On our screw-driving head, a thin vacuum tube hangs close behind a sliding guide rod. Design a guard that rides with the nose and keeps them apart.

Positions are from the driver's axis (x right, y forward) and from the underside of the nose holder (z up), with the nose down.
- Nose holder: 76 mm wide, z 0 to 10, rear face at y -21, with M3 threads 8.5 deep in that face at x ±18, z 5.
- Rods: 6 mm, at x ±31, y 0, rising from the holder.
- Tube: 4 mm, at x 32, y -31, hanging from a bush at z 174. At z 58.5 it turns in to the vacuum elbow.
- Vacuum elbow: 7 mm, running back from the driver at x 0, z 58.5, from y -11 to -31. There it turns right, 9 mm thick, and takes the tube at x 15.
- Driver carrier: 48 mm wide, y -27 to -20, from z 70 upward.
- Driver clamp: 92 mm wide, rear face at y -20, from z 70 to 84.

The nose, with your part on it, rises 42 mm past carrier, clamp and elbow, which stay where they are. There is no load but the tube's touch. 20 a year.

The guard has to slip through a narrow place: behind the clamp and beside the carrier. A flat plate on the holder's rear face does it. Its front lies at y -21, so it passes 1 mm behind the clamp.

I cut it by laser from 3 mm 5052 and deburr it. Its rear is then at y -24, 5 mm in front of the tube.

The shape is a U. The foot is a strip 10 mm high and 92 mm wide, with two 3.4 mm holes for the screws. Two arms, each 20.5 mm wide, rise to z 64. The gap between them is 51 mm, which leaves the 48 mm carrier 1.5 mm on each side as the nose comes up. The elbow passes through the gap too: with the nose right up, the foot's top is at z 52, 3 mm under it. The right arm covers x 25.5 to 46 and so stands squarely between tube and rod, up to z 64 with the nose down and z 106 with it up. Above that there is no guard: the tube runs straight up to its bush, 22 mm clear of the rod's collar. The left one makes the plate symmetrical, so it can't be fitted the wrong way round.

Every corner has a 3 mm radius, so nothing cuts the tube.

The part in CadQuery (millimetres):

```python
"""Nose plate. Rides with the nose, on both sides of the carrier, and keeps the vacuum tube off the rods.

Here x points up, y to the left (seen from the front) and z forward. The nose holder's underside is at x 74, the driver's axis at y 0, z 108.
"""

import cadquery as cq

CLEAR = {3: 3.4, 4: 4.5, 5: 5.5, 6: 6.6, 8: 9}
BRACKET = 3
BRACKET_W = 92
CARRIER_W = 48
HOLDER_X = (74, 84)
HOLDER_Z = (87, 116)
NOSE_PLATE_TOP = 138
NOSE_PLATE_SCREWS = [(sum(HOLDER_X) / 2, y) for y in (-18, 18)]

outline = [
    (HOLDER_X[0], -BRACKET_W / 2),
    (NOSE_PLATE_TOP, -BRACKET_W / 2),
    (NOSE_PLATE_TOP, -(CARRIER_W / 2 + 1.5)),
    (HOLDER_X[1], -(CARRIER_W / 2 + 1.5)),
    (HOLDER_X[1], CARRIER_W / 2 + 1.5),
    (NOSE_PLATE_TOP, CARRIER_W / 2 + 1.5),
    (NOSE_PLATE_TOP, BRACKET_W / 2),
    (HOLDER_X[0], BRACKET_W / 2),
]

plate = (
    cq.Workplane("XY", origin=(0, 0, HOLDER_Z[0]))
    .polyline(outline)
    .close()
    .extrude(-BRACKET)
    .edges("|Z")
    .fillet(3)
    .faces(">Z")
    .workplane(origin=(0, 0, 0))
    .pushPoints(NOSE_PLATE_SCREWS)
    .hole(CLEAR[3])
)

result = plate
```
